Please design the on/off button in the face of a children's robot, 20,000 a year. Measure depth back from the face. The button comes through a round 9.8 mm hole in a wall 4.4 thick and should stand slightly proud, so that a small finger finds it.

Behind it, on the same axis, is a tact switch with a 3.4 mm plunger whose top is at depth 5.4; it travels 0.25. A guard plate at depth 6.2, with a 7.7 x 6.6 window for the switch, closes the space behind. Rivet sockets leave a radius of 6.5 free at the back of the wall.

The button must not fall out of either side, and no moulding tolerance may hold the switch down.

The danger is a button that keeps the switch pressed, so the switch and not the wall sets its rest position. The stem, 2.6 mm thick, just meets the plunger at depth 5.4. In that position the flange is 0.3 mm clear of the wall in front and 0.5 mm clear of the guard behind, twice the switch's travel.

The flange is 11.4 mm across, 0.8 mm a side more than the hole, and within the 6.5 mm radius that the sockets leave. The cap is 9.4 mm, with 0.2 mm of play round it, and stands 0.6 mm proud. A 0.3 mm dish marks its middle for the finger.

It is an ABS moulding, hollow round the stem with a 1.3 mm skirt and a 2 mm roof, 1.7 mm under the dish, so that the visible face sinks less than on a solid cap. With a solid stem it could still sink in the middle, because 2.6 mm is half as thick again as the roof in front of it. So the stem has a 1.2 mm hole up its axis, 4 mm deep from its foot; that leaves it a wall of 0.7 mm, about 0.4 of the roof. All of it draws from a simple two-part mould that opens along the axis.

CAD program (build123d, mm):

```python
"""Button."""

from functools import cache
from math import radians, tan
from build123d import *

DRAFT = 0.5
WALL = 2
PAD_T = 4.4
SEAM_Y = 12
BUTTON_D, BUTTON_PROUD, BUTTON_DISH_D = 9.4, 0.6, 6
BUTTON_FLANGE_D, BUTTON_FLANGE_T, BUTTON_WALL, BUTTON_STEM_D, BUTTON_PLAY = 11.4, 1, 1.3, 2.6, 0.3
BUTTON_CORE_D = 1.2  # the hole up the stem, which keeps the face from sinking in front of it
BUTTON_Y = PAD_T + BUTTON_PLAY + BUTTON_FLANGE_T
BOARD_T = 1.6
BOARD_Y = SEAM_Y - BOARD_T
SWITCH_H = 5


def lean(depth):
    """What the draft takes off a wall over this depth."""
    return depth * tan(radians(DRAFT))


def outline(points):
    with BuildSketch() as sketch:
        with BuildLine():
            Polyline(*points, close=True)
        make_face()
    return sketch.sketch


def turned(profile):
    """A body of revolution about z, from (radius, z) corners."""
    with BuildPart() as body:
        revolve(Plane.XZ * outline(profile), Axis.Z)
    return body.part


@cache
def make_button():
    """z = 0 is the back of its flange. With its stem on the switch the flange is free of the shell, so that no tolerance keeps the switch pressed."""
    r, top, foot = BUTTON_D / 2, BUTTON_Y + BUTTON_PROUD, BUTTON_Y - BOARD_Y + SWITCH_H
    roof, stem, core, dish = top - WALL, BUTTON_STEM_D / 2, BUTTON_CORE_D / 2, BUTTON_DISH_D / 2
    with BuildPart() as button:
        add(turned([(0, roof), (core - lean(roof - foot), roof), (core, foot), (stem - lean(roof), foot), (stem, roof), (r - BUTTON_WALL - lean(roof), roof), (r - BUTTON_WALL, 0), (BUTTON_FLANGE_D / 2, 0),
                    (BUTTON_FLANGE_D / 2, BUTTON_FLANGE_T), (r, BUTTON_FLANGE_T), (r - lean(top), top - 0.4), (r - 0.4, top), (dish, top), (dish - 0.4, top - 0.3), (0, top - 0.3)]))
    return button.part


result = make_button()
```
